- Holds the magnet that keeps the front of a sailplane's canopy shut, and bridges the open top of a nose frame.
- Datum: centre line; y forward from the wing's leading edge; z up.
- Magnet: 8 mm across, 3 mm thick, at y 308. The canopy carries an equal one, whose lower face comes to z 22.5. They pull with about 11 N.
- The canopy's magnet should also locate it sideways.
- Fuselage walls to glue to: 21 mm each side of the centre at z 24, 27 mm at z 17.
- Plywood frame, 3 mm thick, at y 305; its top edges end at z 17.
- Ballast, up to z 9, and the motor, up to z 13.5, must slide out rearward beneath it.
- Canopy opening's edge: about z 25.
- Five a year.

The walls lean inward and taper toward the nose, so the ends of this bridge are curved surfaces. Powder printing in PA12 gives them directly, for a good glue fit on both sides.

The bar is 14 mm long fore and aft and 7 mm deep, from z 17 to 24. Its underside rests on the plywood frame and stays 3.5 mm above the motor as it slides out. Its top lies just below the edge of the opening. At 11 N it is far stronger than it needs to be; the magnet's pocket sets its size.

That pocket is 8.2 mm wide and 4.5 mm deep. The lower 3 mm takes its own magnet, and the upper 1.5 mm takes the tip of the canopy's, so the canopy can't slide sideways. A chamfer at the mouth guides it in. Below the magnet 2.5 mm of material remains.

CAD program (FreeCAD, mm):

```python
"""Magnet seat."""

import math
import FreeCAD as App
import Part
from FreeCAD import Vector

SEAM = 1  # a half shell's section is centred this far past the seam, which gives its tool draft
POD = [  # y, half width, bottom, top
    (-1290, 11.5, -7, 25), (-1100, 15, -8, 26), (-800, 19, -11, 29), (-600, 23, -15, 32), (-500, 27, -19, 35),
    (-400, 33, -25, 39), (-300, 42, -36, 45), (-210, 52, -48, 51), (-100, 59, -61, 56), (0, 60, -66, 58),
    (100, 56, -65, 56), (200, 48, -58, 47), (300, 37, -45, 34), (350, 29.5, -35, 26), (398, 20.5, -24.5, 16.5)]
POD_WALL, POD_BOND = 1.2, 0.15
MAGNETS, MAGNET, MAGNET_SINK, SEAT_DEPTH = [(308, 24), (4, 44)], (8, 3), 1.5, 7  # y and z of the seats; the canopy's magnets reach into them
POD_ROOM = POD_WALL + POD_BOND


def smooth(rows, at):
    """The other columns of rows where the first is at, on curves that never overshoot."""
    k = min(max(sum(r[0] <= at for r in rows) - 1, 0), len(rows) - 2)
    rates = [[(v - u) / (b[0] - a[0]) for u, v in zip(a[1:], b[1:])] for a, b in zip(rows, rows[1:])]
    slopes = [rates[0], *([2 * p * q / (p + q) if p * q > 0 else 0 for p, q in zip(a, b)] for a, b in zip(rates, rates[1:])), rates[-1]]
    h = rows[k + 1][0] - rows[k][0]
    t = (at - rows[k][0]) / h
    return [(1 + 2 * t) * (1 - t) ** 2 * a + t * (1 - t) ** 2 * h * p + t * t * (3 - 2 * t) * b + t * t * (t - 1) * h * q
            for a, b, p, q in zip(rows[k][1:], rows[k + 1][1:], slopes[k], slopes[k + 1])]


def steps(a, b, count):
    return [a + (b - a) * k / count for k in range(count + 1)]


def curve(points):
    spline = Part.BSplineCurve()
    spline.interpolate(Points=points, Parameters=[float(k) for k in range(len(points))])
    return spline.toShape()


def lead_in(d, mouth, outward, depth=0.5):
    """The cone that chamfers the mouth of a bore."""
    return Part.makeCone(d / 2 - 0.2, d / 2 + depth + 0.2, depth + 0.4, mouth - outward * (depth + 0.2), outward)


def pod_ring(y, inset):
    """The whole section at y: both halves, trimmed at the seam."""
    half, bottom, top = smooth(POD, y)
    first = math.asin(SEAM / (half + SEAM - inset))
    right = [((half + SEAM - inset) * math.sin(a) - SEAM, (top + bottom) / 2 - ((top - bottom) / 2 - inset) * math.cos(a)) for a in steps(first, math.pi - first, 14)]
    return Part.Wire([curve([Vector(x, y, z) for x, z in right]), curve([Vector(-x, y, z) for x, z in right[::-1]])])


def pod_room(rear, front):
    """What lies inside both shells and their bond line, between two stations."""
    return Part.makeLoft([pod_ring(y, POD_ROOM) for y in steps(rear, front, 3)], True)


def magnet_pocket(y, z):
    """A pocket in a seat, deep enough for its own magnet and the tip of the canopy's, with a lead-in."""
    d, depth = MAGNET[0] + 0.2, MAGNET_SINK + MAGNET[1]
    bore = Part.makeCylinder(d / 2, depth + 1, Vector(0, y, z - depth))
    return bore.fuse(lead_in(d, Vector(0, y, z), Vector(0, 0, 1), 0.7))


y, z = MAGNETS[0]
seat = pod_room(y - 7, y + 7).common(Part.makeBox(80, 16, SEAT_DEPTH, Vector(-40, y - 8, z - SEAT_DEPTH)))
seat = seat.cut(magnet_pocket(y, z))

result = seat
Part.show(result)
```
